- Carries a turntable's reducer on a cast housing and closes its grease room below.
- Datum: the table's axis and the housing's top.
- Reducer: 190 mm body, 20 deep, with an O-ring round it and a second one in its back, 4 mm thick and 58 mm in mean diameter, in a groove 2.2 mm deep; its flange sits 30 mm above the housing, on eight M8 screws on a 206 circle and an 8 mm dowel at y 103.
- Its 30 mm input shaft runs at y −76, in a 42 x 7 seal. Grease windows: x ±68.
- A 40 mm air tube passes on the axis.
- Housing: M8 threads at (±52, −148) and (±86, 128); 8 mm dowels at (100, −70) and (−100, 100).
- A brush holder, 100 wide, lies on top from 146 mm outward, on two M6 screws 70 apart at 160 mm: at +y on one table, −y on the other.
- Peak torque 800 N m.
- 40 a year.

The reducer's height fixes the thickness at 30 mm. S235 plate of 35 mm is plasma-cut to 256 x 362 mm with its corners taken off, and milled on both faces to 30 mm, because rolled plate is too uneven for the reducer's flange. It is then bored and reamed in one set-up, so that reducer and dowels agree.

The 190 mm bore is 21 mm deep, which leaves 1 mm under the reducer for grease and a 9 mm floor. The O-ring in the reducer's back seals on that floor, round the air tube's hole: it has 2.2 + 1 = 3.2 mm of room, which squeezes its 4 mm by 20%. The shaft seal goes in from below, 7 mm deep, against a 2 mm lip. Two ports run in from the sides to the grease windows, so grease is changed with the table in place.

Four M8 screws at 16 kN each hold 4 x 16 x 0.15 x 0.155 = 1.5 kN m by friction, against 800 N m. Their heads sink 9 mm, because on one of the tables the brush holder lies partly over two of them. Holes for that holder at both ends let one plate serve both tables. A mark on one side shows the table's zero, and the plate is blackened.

The model, in FreeCAD:

```python
"""Table plate."""

import math
import FreeCAD as App
import Part
from FreeCAD import Vector

X, Y, Z, O = Vector(1, 0, 0), Vector(0, 1, 0), Vector(0, 0, 1), Vector(0, 0, 0)
PITCH = {3: 0.5, 4: 0.7, 5: 0.8, 6: 1, 8: 1.25, 10: 1.5, 12: 1.75, 16: 2, 20: 2.5, 22: 1.5}
CLEAR = {3: 3.4, 4: 4.5, 5: 5.5, 6: 6.6, 8: 9, 10: 11, 12: 13.5, 16: 17.5, 20: 22}  # ISO 273, medium
DRIVEN = 0.02
SLIP = 0.02
SMALL_DOWEL = (8, 20)
LEAD_IN = 0.5


def polar(r, angle):
    return r * math.cos(math.radians(angle)), r * math.sin(math.radians(angle))


def circle_of(count, pcd, start=0):
    """Evenly spaced points on a bolt circle."""
    return [Vector(*polar(pcd / 2, start + 360 * k / count), 0) for k in range(count)]


def moved(points, shift):
    return [p + shift for p in points]


def drilled(way, points, d, depth, high, core, end):
    """Holes with a drill's point; the drill, of the core diameter, may go deeper than the full diameter."""
    tools = []
    for p in points:
        tools.append(Part.makeCylinder(d / 2, depth + high, p - way * depth, way))
        bottom = p - way * end
        if core < d:
            tools.append(Part.makeCylinder(core / 2, end, bottom, way))
        tools.append(Part.makeCone(core / 2, 0, core / 2 / math.tan(math.radians(59)), bottom, way * -1))
    return tools


def holes(way, points, d, depth, high=0):
    return drilled(way, points, d, depth, high, d, depth)


def tapped(way, points, m, depth, high=0, fine=0):
    pitch = fine or PITCH[m]
    return drilled(way, points, m, depth, high, m - pitch, depth + 2 * pitch + 0.5)


def reamed(way, points, d, depth, high=0):
    return drilled(way, points, d, depth, high, round(d) - 0.25, depth + 1)


def spotfaces(way, floors, d, high):
    return [Part.makeCylinder(d / 2, high, p, way) for p in floors]


def seat(way, floor, d, high):
    """A round recess."""
    r = d / 2
    return [Part.makeCylinder(r, high, floor, way),
            Part.makeCone(r, r + LEAD_IN, LEAD_IN, floor + way * (high - LEAD_IN), way)]


def doweled(way, points, dowel, pressed=False, through=0):
    """Takes half of each dowel, pressed in or with a slip fit."""
    d, long = dowel
    return reamed(way, points, d - DRIVEN if pressed else d + SLIP, (through or long / 2) + 0.5)


def notch(way, point, d=5):
    """A shallow hole that marks an axis's zero: it lines up with a mark on the part that turns."""
    return holes(way, [point], d, 0.8, 1)


def machine(piece, cuts):
    """Takes the machined features off a piece."""
    for tool in cuts:
        piece = piece.cut(tool)
    return piece.removeSplitter()


HOLLOW = {"body": 190, "depth": 20, "pcd": 206, "count": 8, "m": 8, "offset": 76}
INPUT_D = 30
INPUT_SEAL = (INPUT_D, 42, 7)
GREASE_WAY = 7
GREASE_PLUG = (10, 1, 8)


def grease_port(way, mouth, deep):
    return tapped(way, [mouth], GREASE_PLUG[0], GREASE_PLUG[2] + 4, 2, GREASE_PLUG[1]) + holes(way, [mouth], GREASE_WAY, deep)


def case_bolts(r):
    return circle_of(r["count"], r["pcd"], 180 / r["count"])


ZERO_MARK = 3


def plate(outline, t, openings=(), r=0):
    """Flat, from z = 0 up, with round openings given as (points, diameter)."""
    corners = [Vector(x, y, 0) for x, y in outline]
    blank = Part.Face(Part.makePolygon(corners + corners[:1])).extrude(Z * t)
    if r:
        blank = blank.makeFillet(r, [e for e in blank.Edges if e.BoundBox.ZLength > t / 2])
    for points, d in openings:
        for p in points:
            blank = blank.cut(Part.makeCylinder(d / 2, t, p))
    return blank


def through(points, m, t):
    """Tapped through a plate."""
    return tapped(Z, moved(points, Z * t), m, t + 2 * PITCH[m])


TABLE_MOTOR = Vector(0, -HOLLOW["offset"], 0)
TABLE_PLATE_T = 30


def cut_corners(half, rear, front, wide, narrow):
    """An oblong with two large corners cut off at its -y end and two small ones at the other."""
    right = [(half - wide * 0.8, -rear), (half, wide - rear), (half, front - narrow), (half - narrow, front)]
    return right + [(-x, y) for x, y in right[::-1]]


TABLE_PLATE_OUTLINE = cut_corners(128, 182, 180, 98, 46)
TABLE_PLATE_BOLTS = [Vector(x * s, y, 0) for s in (-1, 1) for x, y in ((52, -148), (86, 128))]
UNION_D = 40
BRUSH_BOLTS = [Vector(-35, 160, 0), Vector(35, 160, 0)]
TABLE_PLATE_PINS = [Vector(100, -70, 0), Vector(-100, 100, 0)]
TABLE_CASE_PIN = Y * (HOLLOW["pcd"] / 2)
TABLE_PLATE_FLOOR = TABLE_PLATE_T - HOLLOW["depth"] - 1  # the plate is the floor of the grease room, and carries the input's seal
TABLE_PORTS = [(way, way * TABLE_PLATE_OUTLINE[1][0] + Z * (TABLE_PLATE_FLOOR + 1)) for way in (X, X * -1)]
TABLE_PLATE_CUTS = [
    *seat(Z, Z * TABLE_PLATE_FLOOR, HOLLOW["body"], HOLLOW["depth"] + 1),
    *seat(Z * -1, TABLE_MOTOR + Z * INPUT_SEAL[2], *INPUT_SEAL[1:]),
    *spotfaces(Z * -1, [TABLE_MOTOR + Z * (TABLE_PLATE_FLOOR + 1)], INPUT_D + 4, TABLE_PLATE_FLOOR + 1),
    *through(case_bolts(HOLLOW), HOLLOW["m"], TABLE_PLATE_T),
    *tapped(Z, [p * side + Z * TABLE_PLATE_T for p in BRUSH_BOLTS for side in (-1, 1)], 6, 12),
    *holes(Z, moved(TABLE_PLATE_BOLTS, Z * TABLE_PLATE_T), CLEAR[8], TABLE_PLATE_T + 1),
    *spotfaces(Z, moved(TABLE_PLATE_BOLTS, Z * (TABLE_PLATE_T - 9)), 14, 9),
    *doweled(Z, moved(TABLE_PLATE_PINS, Z * TABLE_PLATE_T), SMALL_DOWEL, through=TABLE_PLATE_T),
    *doweled(Z, [TABLE_CASE_PIN + Z * TABLE_PLATE_T], SMALL_DOWEL, pressed=True),
]
TABLE_PLATE_SIDE_CUTS = notch(X, Vector(TABLE_PLATE_OUTLINE[1][0], 0, TABLE_PLATE_T - 6), ZERO_MARK)
for way, p in TABLE_PORTS:
    TABLE_PLATE_SIDE_CUTS += grease_port(way, p, 64)


def table_plate_blank():
    return plate(TABLE_PLATE_OUTLINE, TABLE_PLATE_T, [([O], UNION_D + 1)], r=30)


def make_table_plate():
    return machine(table_plate_blank(), TABLE_PLATE_CUTS + TABLE_PLATE_SIDE_CUTS)


result = make_table_plate()
Part.show(result)
```
